A hollow grapple tine needs its back edge closed. The two side walls are 4 mm plate, 40 mm apart inside. From the jaw's pivot, x toward the tip and y up, their back edge starts near (77, −3), runs round an arc of R87 about (163, 12), then straight, then along R450 about (139, −388). The solid tip takes over at (586, −443). At the start, a 5 mm strip that closes the belly edge meets yours at a corner.

The piece is also a flange of the box: at worst the tine bends with 24.3 kNm where it is 127 mm deep. It slides over rock, and the box must be watertight. 300 a year.

The edge curves one way only, so a flat strip can follow it. I laser-cut 5 mm wear plate of 450 HB, 40 mm wide and about 900 mm long, and roll it to R87 and R450 with a straight between. At 300 a year that needs no press tool.

The strip lies between the walls, flush with their edges, so each seam is on the outside where a welder can reach it and grind it. With 5 mm on both edges, the deep section has a second moment of about 2.85 million mm⁴, and 24.3 kNm puts about 540 MPa on the strip's outer face.

One end butts squarely on the solid tip. The other stops short of the corner, so that it meets the belly strip edge to edge on the inside and leaves an open groove outside for the weld that seals the box.

The model, in CadQuery:

```python
"""Outer back."""

from math import acos, atan2, cos, degrees, dist, radians, sin, tan
import cadquery as cq

WELD_GAP = 0.15  # where a piece is laid against another
NOSE = (163, 12, 87)
BACK = (139, -388, 450)
HOLLOW = (40, -90, -95)
JOINT_BACK = -7
SKIN_T = 4
STRIP_T = 5
OUTER_W = 48


def on(circle, heading):
    x, y, r = circle[:3]
    return x + r * cos(radians(heading)), y + r * sin(radians(heading))


def heading(a, b):
    return degrees(atan2(b[1] - a[1], b[0] - a[0]))


def tangent(a, b):
    """Heading of the outward normal of the straight from circle a to circle b."""
    return heading(a, b) + degrees(acos((a[2] - b[2]) / dist(a[:2], b[:2])))


def crossing(a, b, side):
    """Heading, from the centre of circle a, of one of the points where circle b cuts it."""
    span = dist(a[:2], b[:2])
    return heading(a, b) + side * degrees(acos((a[2] ** 2 + span**2 - b[2] ** 2) / (2 * abs(a[2]) * span)))


def belt(*circles, first, last):
    """The turns of a belt laid round circles, open between two headings."""
    normals = [tangent(a, b) for a, b in zip(circles, circles[1:])]
    return [(*circle, a, b) for circle, a, b in zip(circles, [first, *normals], [*normals, last])]


def swing(turn):
    """Degrees through which the normal swings in a turn: negative round a convex one."""
    _, _, r, a, b = turn
    return -((a - b) % 360) if r > 0 else (b - a) % 360


def outline(*turns):
    """A closed wire through turns, joined by straights."""
    rim = cq.Workplane("XY").moveTo(*on(turns[0], turns[0][3]))
    for i, turn in enumerate(turns):
        if i > 0:
            rim = rim.lineTo(*on(turn, turn[3]))
        rim = rim.threePointArc(on(turn, turn[3] + swing(turn) / 2), on(turn, turn[4]))
    return rim.close()


NOSE_START, HOLLOW_END = crossing(NOSE, HOLLOW, -1), crossing(HOLLOW, NOSE, 1) + 180
CORNER_SETBACK = STRIP_T * tan(radians((HOLLOW_END - NOSE_START) % 360 / 2)) + WELD_GAP / 2
BACK_RUN = belt(NOSE, BACK, first=NOSE_START - degrees(CORNER_SETBACK / NOSE[2]), last=JOINT_BACK)
OUTER_CORE = OUTER_W - 2 * SKIN_T

inside = [(x, y, STRIP_T - r, b + 180, a + 180) for x, y, r, a, b in reversed(BACK_RUN)]

result = outline(*BACK_RUN, *inside).extrude(OUTER_CORE)
```
